We need 400 plugs a year to close the spring room of a bulldozer pump's control valve and carry the screw that sets its pressure limit. The datum is the valve's flat top face, on the axis of the room.

The room's mouth is threaded M18 x 1, 9.5 mm deep. A copper ring, 18.2 x 22 x 1.5 mm, seals on the top face. Inside, a spring seat rises to -7.4 mm at the lowest setting and mustn't touch the plug.

The setting screw is M10 x 1, on the axis, and pushes back with up to 640 N. A lock nut, 16 mm across flats and 5 mm high, clamps it from above over a copper ring, 14 mm across and 1 mm thick.

A solenoid stands 28.5 mm to one side: its foot is 28 mm across, and its 38 mm coil starts at +12 mm, close beside the lock nut. Keep that nut low, for the spanner.

Oil inside is at 2 bar at most; outside there is mud and washing down.

Screw and oil together push the plug out with about 640 + 0.2 MPa x 254 mm² = 690 N. On the weakest ring, 16.4 mm outside and 10 mm inside, that is 690 / 133 = 5 MPa, besides the stress from tightening. Free-cutting steel is ample, and hexagon bar leaves only turning and threading to do. The outside is painted against the wet.

The hexagon is 22.2 mm across flats, which covers the 22 mm sealing ring. Its corners still pass the solenoid's foot by 1.7 mm. I keep it 5 mm high, so that 4.5 mm of the lock nut stays below the coil. Its flat top takes the nut's copper ring, which seals the joint between plug and nut.

Below the hexagon the plug is 8.5 mm long. With the ring under it, it ends at -7.0 mm, 0.4 mm clear of the spring seat. A relief under the head gives the threading tool room to run out. The M10 x 1 thread goes right through, so the screw is held over 13.5 mm.

The model, in FreeCAD:

```python
"""Spring plug. z = 0 is the underside of its hexagon, 1.5 mm above the valve's top face."""

import math

import FreeCAD as App
import Part
from FreeCAD import Vector

PLUG_THREAD = (18, 1)
ADJUSTER = (10, 1, 35)
PLUG_HEX = (22.225, 5)
PLUG_L = 8.5


def turned(points):
    """A round piece from the (diameter, z) corners of its outside."""
    points = [(0, points[0][1])] + points + [(0, points[-1][1])]
    corners = [Vector(d / 2, 0, z) for d, z in points]
    section = Part.Face(Part.makePolygon(corners + corners[:1]))
    return section.revolve(Vector(0, 0, 0), Vector(0, 0, 1), 360)


def hexagon(across, z, height):
    """A hexagon head."""
    r = across / 2 / math.cos(math.radians(30))
    corners = [
        Vector(r * math.cos(math.radians(a)), r * math.sin(math.radians(a)), z)
        for a in range(0, 360, 60)
    ]
    flats = Part.Face(Part.makePolygon(corners + corners[:1]))
    return flats.extrude(Vector(0, 0, height))


def stud(d, pitch, length):
    """Corners of a threaded end under a shoulder at z = 0, with its relief."""
    root = d - 1.6 * pitch
    return [(root, 0), (root, -2 * pitch), (d, -2.8 * pitch), (d, 0.8 * pitch - length), (root, -length)]


plug = hexagon(PLUG_HEX[0], 0, PLUG_HEX[1])
plug = plug.fuse(turned(stud(*PLUG_THREAD, PLUG_L)))
plug = plug.cut(Part.makeCylinder(ADJUSTER[0] / 2, PLUG_L + PLUG_HEX[1] + 2, Vector(0, 0, -PLUG_L - 1)))

result = plug.removeSplitter()
Part.show(result)
```
